Closes a servo motor's rear, carries its rear bearing and surrounds its encoder. Datum: front joint face on the axis; z rearward, x up, y right.

- Housing: 126 mm bore, 4.8 mm deep; outline a 130 mm cross with 89 mm arms.
- Stator: 120 mm across, to z 7; potted winding, 118 mm outside and 77.6 mm inside, to z 24, with a nose in to radius 30.5 at the winding plug. A channel in it, 12.5 mm wide and 18° from x toward y, takes the power connector's leads; its floor is at z 22 and falls to z 17 at the rim.
- Rotor: 76.4 mm across, turning, to z 10; its shaft runs on to the encoder, 16 mm thick behind the bearing.
- Winding plug: radius 36.5, 48° from x toward y, reached from behind.
- Bearing: 47 × 14 mm, from z 13, sliding; 272 N radial. Springs behind it need 3 mm and push 245 N.
- Tie bolts: M5 × 90, x 38.5, y 55.5 and quarter turns; tips at z −70.
- Encoder: 48 mm across, from z 37.
- Encoder tether: from z 34; M3, y ±35, z 44.
- Cover: 104 mm across, z 49; M4 at x ±20, y ±45.5.
- Power connector: x 67, y 18, z 15; M3 on a 19.8 mm square; passes a 15 mm plug.
- Signal connector: x 55, y −3, z 39; M3 at 32 × 11 mm; passes a 10 × 4 mm plug.
- Earth screw: M4.

IP54; 10,000 yearly.

So many bosses, pads and rooms in one piece call for a die casting at 10,000 a year. I use A380, parted at the joint face, with one slide for the power opening. Fits, pads, sealing faces and screw holes are machined.

A 3 mm web divides the winding from the encoder room. A window in it, from radius 30.5 to 43 mm, lets the winding's plug through. The bearing hub is 56 mm across and tied to the web by four gussets. Its 47.02 mm seat lets the bearing slide, and its floor at z 30 leaves the springs their 3 mm.

The register is 4.5 mm long. Its 123.6 mm groove squeezes a 1.5 mm O-ring to 1.2 mm. The bolt heads sit in corner recesses at z 20, which puts the 90 mm bolts' tips at z −70.

The connector openings narrow to 16 and 12 mm, leaving a ledge for a grommet. Their screw holes lie outside the seals, so they stay blind.

The part in CadQuery (millimetres):

```python
"""Rear shield, built from its joint face.

A size that ends in _Z is a station counted from the motor's mounting face, 80 mm ahead of the joint face.
"""

from math import cos, radians, sin, tan
import cadquery as cq

STOCK = 0.5
DRAFT = 1
CORE_DRAFT = 2
CORE = tan(radians(CORE_DRAFT))
CAST_R = 1.5
LEAD_IN = 0.5
FRAME, FRAME_FLAT, FRAME_R, HOLLOW_R = 130, 89, 5, 4
FRONT_L, HOUSING_L, REAR_L, NECK_L = 26, 54, 28, 21
REAR_Z = FRONT_L + HOUSING_L
NECK_END = REAR_L + NECK_L
REGISTER_D, REGISTER_BORE, REGISTER_L, REGISTER_PLAY = 126, 120.6, 4.5, 0.04
SEAL_GROOVE_D = 123.6
SEAL_GROOVE_W = 2
SEAL_LAND = 1
TIE_AT = (38.5, 55.5)
TIE_HOLE = 5.5
TIE_SEAT = 20
TIE_ROOM = 6
TIE_FLOOR = 5
LOBE_WALL, LOBE_R = 2.4, 1.5
RIB_T = 3
REAR_BEARING = (20, 47, 14, 28.6, 38.4, 7.9, 8)  # 6204-2RS
REAR_BEARING_Z = 93
WAVE_ROOM = 3
WAVE_Z = REAR_BEARING_Z + REAR_BEARING[2]
NECK, NECK_FLAT, NECK_HOLLOW, NECK_R = 104, 51, 36, 4
NECK_WALL, REAR_WEB = 4.5, 3
REAR_HUB_D, REAR_HUB_FROM, REAR_HUB_TO, REAR_HUB_HOLE = 56, 12, 33, 30
GUSSETS, GUSSET_TURN, GUSSET_REACH = 4, -12, 37
WINDOW_R, WINDOW_ARC, WINDOW_CORNER = (30.5, 43), (6, 66), 2
EARTH_AT = (36, -18)
EARTH_FACE = 34
EARTH_BOSS_D = 9
EARTH_M = 4
REAR_SEAT_D, SPRING_FLOOR, STACK_ROOM = REAR_BEARING[1] + 0.02, WAVE_Z + WAVE_ROOM - REAR_Z, 8
POWER_PAD_H = 2
SIGNAL_PAD_H, PAD_THREAD, PAD_SOLID = 3, 4.8, 23
COVER_BOSS_D = 12
COVER_BOSS_TIE = 8
COVER_SCREWS = (40, 91)
COVER_M = 4
COVER_THREAD = 8.5
FOOT_Z = 124
TETHER_AT = 35
TETHER_THREAD = 6.5
POST_D = 8
TETHER_FACE = FOOT_Z - REAR_Z
POWER_Y = 18
POWER_Z = 95
POWER_FLANGE = 25.7
POWER_SCREWS = 19.8
POWER_OPENING = 18
GROMMET_LEDGE = 1
POWER_GROMMET_L = 4
SIGNAL_GROMMET_L = 6
SIGNAL_Y = -3
SIGNAL_Z = 119
SIGNAL_FLANGE = (38, 20)
SIGNAL_SCREWS = (32, 11)
SIGNAL_OPENING = 14
THREAD = {3: (0.5, 2.5), 4: (0.7, 3.3), 5: (0.8, 4.2), 8: (1.25, 6.8)}
POWER_PAD = cq.Plane(origin=(FRAME / 2 + POWER_PAD_H, POWER_Y, POWER_Z - REAR_Z), xDir=(0, 1, 0), normal=(1, 0, 0))
SIGNAL_PAD = cq.Plane(origin=(NECK / 2 + SIGNAL_PAD_H, SIGNAL_Y, SIGNAL_Z - REAR_Z), xDir=(0, 1, 0), normal=(1, 0, 0))


def polar(r, angle):
    return r * cos(radians(angle)), r * sin(radians(angle))


def fourfold(*points):
    """The points, and their copies a quarter, a half and three quarters of a turn on."""
    return [(x * c - y * s, x * s + y * c, *rest) for c, s in ((1, 0), (0, 1), (-1, 0), (0, -1)) for x, y, *rest in points]


def corners(w, h):
    return [(-w / 2, -h / 2), (w / 2, -h / 2), (w / 2, h / 2), (-w / 2, h / 2)]


TIE_HOLES = fourfold(TIE_AT)
COVER_HOLES = corners(*COVER_SCREWS)
POWER_HOLES = corners(POWER_SCREWS, POWER_SCREWS)
SIGNAL_HOLES = corners(*SIGNAL_SCREWS)
TETHER_HOLES = [(0, -TETHER_AT), (0, TETHER_AT)]


def level(z):
    return cq.Workplane("XY", origin=(0, 0, z))


def outline(points):
    """A polygon; a third number rounds that corner."""
    if sum(a[0] * b[1] - a[1] * b[0] for a, b in zip(points, points[1:] + points[:1])) < 0:
        points = points[::-1]
    sketch = cq.Sketch().polygon([p[:2] for p in points + points[:1]])
    for x, y, radius in (p for p in points if len(p) == 3):
        sketch = sketch.reset().vertices(cq.selectors.NearestToPointSelector((x, y, 0))).fillet(radius)
    return sketch.reset()


def revolved(*points):
    """Half a section through the axis, as (radius, z), revolved."""
    return cq.Workplane("XZ").placeSketch(outline(list(points))).revolve(360, (0, 0, 0), (0, 1, 0))


def drafted(sketch, z, height, draft):
    """A prism that goes up or down from that level; its walls lean in, or out if the draft is negative."""
    start = sketch.reset().wires().val()
    end = start.offset2D(-abs(height) * tan(radians(draft)), "intersection")[0]
    solid = cq.Solid.makeLoft([start, end.translate(cq.Vector(0, 0, height))])
    return cq.Workplane(obj=solid).translate((0, 0, z))


def cones(places, z, height, bottom, top):
    """Upright cones that stand on that level."""
    cone = cq.Solid.makeCone(bottom, top, height)
    return level(z).pushPoints(places).eachpoint(lambda loc: cone.moved(loc), True)


def frame_outline():
    a, b = FRAME / 2, FRAME_FLAT / 2
    return outline(fourfold((a, b, FRAME_R), (b, b, HOLLOW_R), (b, a, FRAME_R)))


def lobe_pocket(bolted, start, reach):
    """A wedge-shaped hollow outside the register, from so far to so far from the middle of a flat."""
    long, wide = FRAME / 2 - LOBE_WALL, reach - start
    w, h = (wide, long) if bolted else (long, wide)
    middle = (start + w / 2, h / 2) if bolted else (w / 2, start + h / 2)
    return (
        cq.Sketch()
        .push([middle])
        .rect(w, h)
        .reset()
        .circle(REGISTER_D / 2 + STOCK + 0.2, mode="s")
        .reset()
        .vertices()
        .fillet(LOBE_R)
        .reset()
    )


def lobe_pockets(top, bolted, reach=FRAME_FLAT / 2 - LOBE_WALL, pad_edge=0):
    """Hollows in the lobes that the tie bolts pass, or in the other four; the top one keeps clear of a pad."""
    pockets = cq.Workplane("XY")
    for k, start in enumerate((pad_edge, 0, 0, 0)):
        pocket = level(-STOCK).placeSketch(lobe_pocket(bolted, start, reach)).extrude(top + STOCK, taper=CORE_DRAFT)
        pockets = pockets.add(pocket.rotate((0, 0, 0), (0, 0, 1), 90 * k))
    return pockets


def neck_corners(inset):
    """Half width, half flat and hollow corner of the encoder neck, so far inside its skin."""
    run, rise = NECK_HOLLOW - NECK_FLAT / 2, NECK / 2 - NECK_HOLLOW
    slope = (run**2 + rise**2) ** 0.5
    return NECK / 2 - inset, NECK_FLAT / 2 - inset * (slope - run) / rise, NECK_HOLLOW - inset * slope / (run + rise)


def neck_outline():
    a, b, c = neck_corners(0)
    return outline(fourfold((a, b, NECK_R), (c, c, 2), (b, a, NECK_R)))


def neck_room(inset):
    """The room inside the neck's wall, less the bosses of the cover screws."""
    a, b, c = neck_corners(inset)
    # Inner corner of a boss, and where its long side meets the slanted wall
    x, y = ((pitch - COVER_BOSS_D) / 2 for pitch in COVER_SCREWS)
    meet = c - (y - c) * (c - b) / (a - c)
    quarter = [(a, b, NECK_R), (c, c, 2), (meet, y, CAST_R), (x, y, COVER_BOSS_D / 2 - 2), (x, a, CAST_R)]
    half = quarter + [(-px, py, r) for px, py, r in reversed(quarter)]
    return outline(half + [(-px, -py, r) for px, py, r in half])


def face_at(part, z):
    """The largest flat face at that level."""
    return part.faces("|Z").filter(lambda f: abs(f.Center().z - z) < 0.01).sort(lambda f: f.Area()).last()


def drilled_depth(m, thread):
    return thread + 1.6 * THREAD[m][0]


def tapped_hole(m, thread):
    """Cutter for a blind tapped hole that goes down from z = 0, with its chamfer and drill point."""
    r, depth = THREAD[m][1] / 2, drilled_depth(m, thread)
    return revolved((0, 0), (m / 2 + 0.2, 0), (m / 2, -0.2), (m / 2, -thread), (r, -thread), (r, -depth), (0, -depth - 0.6 * r))


def tapped_holes(workplane, places, m, thread):
    hole = tapped_hole(m, thread).val()
    return workplane.pushPoints(places).eachpoint(lambda loc: hole.moved(loc), True)


def register_cut(face, way):
    """What the lathe takes off a shield's joint face and its grooved register, which points that way along Z."""
    r, floor, bore = (REGISTER_D - REGISTER_PLAY) / 2, SEAL_GROOVE_D / 2, REGISTER_BORE / 2
    points = [(FRAME, 0), (r, 0), (r, SEAL_LAND), (floor, SEAL_LAND), (floor, SEAL_LAND + SEAL_GROOVE_W), (r, SEAL_LAND + SEAL_GROOVE_W),
              (r, REGISTER_L - LEAD_IN), (r - LEAD_IN, REGISTER_L), (bore - 3, REGISTER_L), (bore - 3, REGISTER_L + 2), (FRAME, REGISTER_L + 2)]
    return revolved(*[(x, face + way * z) for x, z in points])


def opening_core():
    """The tapered pin of the slide that cores the power leads' opening."""
    r, length = POWER_OPENING / 2 - GROMMET_LEDGE - STOCK / 2, POWER_OPENING - 1
    start = POWER_PAD.origin + cq.Vector(2 * STOCK, 0, 0)
    return cq.Workplane(obj=cq.Solid.makeCone(r, r - length * tan(radians(3)), length, start, cq.Vector(-1, 0, 0)))


def cast_rear_shield():
    """The die casting, with stock on the faces that are machined. The die parts at its joint face."""
    rim, web, end = -REGISTER_L - STOCK, REAR_L - REAR_WEB, NECK_END + STOCK
    wall, hub, seat = REGISTER_BORE / 2 - STOCK / 2, REAR_HUB_D / 2, REAR_BEARING[1] / 2 - STOCK / 2
    hub_face, floor = REAR_HUB_FROM - STOCK, SPRING_FLOOR - STOCK
    part = level(-STOCK).placeSketch(frame_outline()).extrude(REAR_L + STOCK, taper=DRAFT)
    part = part.faces(">Z").edges().fillet(CAST_R)
    part = part.union(level(REAR_L).placeSketch(neck_outline()).extrude(end - REAR_L, taper=DRAFT))
    part = part.newObject(face_at(part, REAR_L).val().innerWires()[0].Edges()).fillet(1)
    part = part.union(revolved((0, rim), (REGISTER_D / 2 + STOCK - 0.3, rim), (REGISTER_D / 2 + STOCK, 0), (0, 0)))
    # Pads of the two receptacles
    for pad, width, start, stop in ((POWER_PAD, POWER_FLANGE + 1, -STOCK, REAR_L), (SIGNAL_PAD, SIGNAL_FLANGE[0] + 3, REAR_L, end)):
        part = part.union(
            cq.Workplane("XY", origin=(pad.origin.x + STOCK + 0.2 - 7 / 2, pad.origin.y, start))
            .rect(7, width)
            .extrude(stop - start, taper=DRAFT)
        )
    # Recesses for the heads of the tie bolts
    recess = drafted(cq.Sketch().rect(4 * TIE_ROOM, 4 * TIE_ROOM).vertices().fillet(5), TIE_SEAT, REAR_L - TIE_SEAT + 1, -CORE_DRAFT)
    for x, y in fourfold((TIE_AT[0] + TIE_ROOM, TIE_AT[1] + TIE_ROOM)):
        part = part.cut(recess.translate((x, y, 0)))
    # Winding room round the bearing hub
    part = part.cut(revolved((0, rim), (wall, rim), (wall - (web - rim) * CORE, web, 1), (hub + (web - hub_face) * CORE, web, CAST_R),
                             (hub, hub_face), (0, hub_face)))
    root = [(hub - 2, -RIB_T / 2), (GUSSET_REACH, -RIB_T / 2), (GUSSET_REACH, RIB_T / 2), (hub - 2, RIB_T / 2)]
    tip = [(hub - 2, -RIB_T / 3), (hub - 1, -RIB_T / 3), (hub - 1, RIB_T / 3), (hub - 2, RIB_T / 3)]
    gusset = (
        level(REAR_HUB_FROM + 1)
        .polyline(tip)
        .close()
        .workplane(offset=web - REAR_HUB_FROM)
        .polyline(root)
        .close()
        .loft()
    )
    for k in range(GUSSETS):
        part = part.union(gusset.rotate((0, 0, 0), (0, 0, 1), GUSSET_TURN + k * 360 / GUSSETS))
    # Encoder room and the hub's closed end
    part = part.cut(drafted(neck_room(NECK_WALL), end, REAR_L - end, CORE_DRAFT))
    part = part.newObject(face_at(part, REAR_L).val().Edges()).fillet(0.6)
    part = part.union(revolved((0, web), (hub + 0.5, web), (hub, REAR_HUB_TO, CAST_R), (0, REAR_HUB_TO)))
    # The earth screw's boss, and the tether's posts, each tied to the wall by a rib and cored from the front
    part = part.union(cones([EARTH_AT], web + 1, EARTH_FACE + STOCK - web - 1, EARTH_BOSS_D / 2 + 0.4, EARTH_BOSS_D / 2))
    part = part.cut(cones([EARTH_AT], REAR_L, EARTH_FACE + STOCK - REAR_L, 1.1, 1.55))
    post = drafted(cq.Sketch().circle(POST_D / 2), TETHER_FACE + STOCK, web + 1 - TETHER_FACE - STOCK, -CORE_DRAFT)
    for x, y in TETHER_HOLES:
        part = part.union(post.translate((x, y, 0)))
    rib_l = NECK / 2 - NECK_WALL + 1 - TETHER_AT - 2
    rib = drafted(cq.Sketch().push([(0, TETHER_AT + 2 + rib_l / 2)]).rect(RIB_T - 1, rib_l), TETHER_FACE - 2, web + 3 - TETHER_FACE, -CORE_DRAFT)
    part = part.union(rib).union(rib.rotate((0, 0, 0), (0, 0, 1), 180))
    part = part.cut(cones(TETHER_HOLES, web, TETHER_FACE - web - drilled_depth(3, TETHER_THREAD) - 3, 2.4, 1.9))
    # Window in the web, for the winding's header and the leads of its plug
    (inner, outer), (start, stop) = WINDOW_R, WINDOW_ARC
    window = (
        cq.Sketch()
        .arc((0, 0), inner, start, stop - start)
        .segment(polar(inner, stop), polar(outer, stop))
        .arc((0, 0), outer, start, stop - start)
        .segment(polar(inner, start), polar(outer, start))
        .assemble()
        .reset()
        .vertices()
        .fillet(WINDOW_CORNER)
    )
    for way in (1, -1):
        part = part.cut(drafted(window, REAR_L - REAR_WEB / 2, way * REAR_WEB / 2, -5))
    # Cored wire opening, bearing seat and corner pockets
    part = part.cut(opening_core())
    part = part.cut(revolved((0, hub_face), (seat, hub_face), (seat - 0.7, floor, 0.8), (REAR_HUB_HOLE / 2 + 0.3, floor),
                             (REAR_HUB_HOLE / 2, REAR_HUB_TO), (0, REAR_HUB_TO)))
    part = part.cut(lobe_pockets(web, False, pad_edge=POWER_Y + PAD_SOLID / 2))
    part = part.cut(lobe_pockets(TIE_SEAT - TIE_FLOOR, True))
    part = part.cut(lobe_pockets(web - REAR_WEB, True, TIE_AT[0] - TIE_ROOM - LOBE_WALL))
    # The bosses of the cover screws are cored from both ends
    part = part.cut(cones(COVER_HOLES, web, NECK_END - web - drilled_depth(COVER_M, COVER_THREAD) - 3, 3.8, 3.2))
    part = part.cut(cones(COVER_HOLES, end - COVER_THREAD, COVER_THREAD, 1.1, 1.55))
    return part


seat, floor, clear = REAR_SEAT_D / 2, SPRING_FLOOR, STACK_ROOM
part = cast_rear_shield().cut(register_cut(0, -1))
# Room for the end of the stack, and the sliding seat G6 of the rear bearing
part = part.cut(level(-REGISTER_L).circle(REGISTER_BORE / 2).extrude(clear + REGISTER_L))
part = part.cut(revolved((0, clear), (REAR_HUB_D / 2 + 1, clear), (REAR_HUB_D / 2 + 1, REAR_HUB_FROM), (seat + LEAD_IN, REAR_HUB_FROM),
                         (seat, REAR_HUB_FROM + LEAD_IN), (seat, floor), (0, floor)))
# Cover face, tether posts, and a bare face for the earth lug
part = part.cut(level(NECK_END).rect(FRAME, FRAME).extrude(2))
part = part.cut(level(TETHER_FACE).pushPoints(TETHER_HOLES).circle((POST_D + 1) / 2).extrude(2))
part = part.cut(level(EARTH_FACE).pushPoints([EARTH_AT]).circle((EARTH_BOSS_D + 1) / 2).extrude(2))
part = part.cut(level(0).pushPoints(TIE_HOLES).circle(TIE_HOLE / 2).extrude(TIE_SEAT + 1))
part = part.cut(level(EARTH_FACE).pushPoints([EARTH_AT]).circle(EARTH_M / 2).extrude(REAR_L - REAR_WEB - EARTH_FACE))
part = part.cut(tapped_holes(level(NECK_END), COVER_HOLES, COVER_M, COVER_THREAD))
part = part.cut(tapped_holes(level(TETHER_FACE), TETHER_HOLES, 3, TETHER_THREAD))
# Receptacle pads: an opening that passes the lead's plug, a ledge for the grommet, and four M3 holes that stay blind, as they lie outside the seal
for pad, length, opening, ledge, holes in ((POWER_PAD, 2 * REAR_L, POWER_OPENING, POWER_GROMMET_L, POWER_HOLES),
                                           (SIGNAL_PAD, SIGNAL_FLANGE[1] + 1, SIGNAL_OPENING, SIGNAL_GROMMET_L, SIGNAL_HOLES)):
    part = part.cut(cq.Workplane(pad).rect(NECK_FLAT, length).extrude(2))
    part = part.cut(cq.Workplane(pad).circle(opening / 2).extrude(-ledge))
    part = part.cut(cq.Workplane(pad).circle(opening / 2 - GROMMET_LEDGE).extrude(-(opening - 2)))
    part = part.cut(tapped_holes(cq.Workplane(pad), holes, 3, PAD_THREAD))

result = part
```
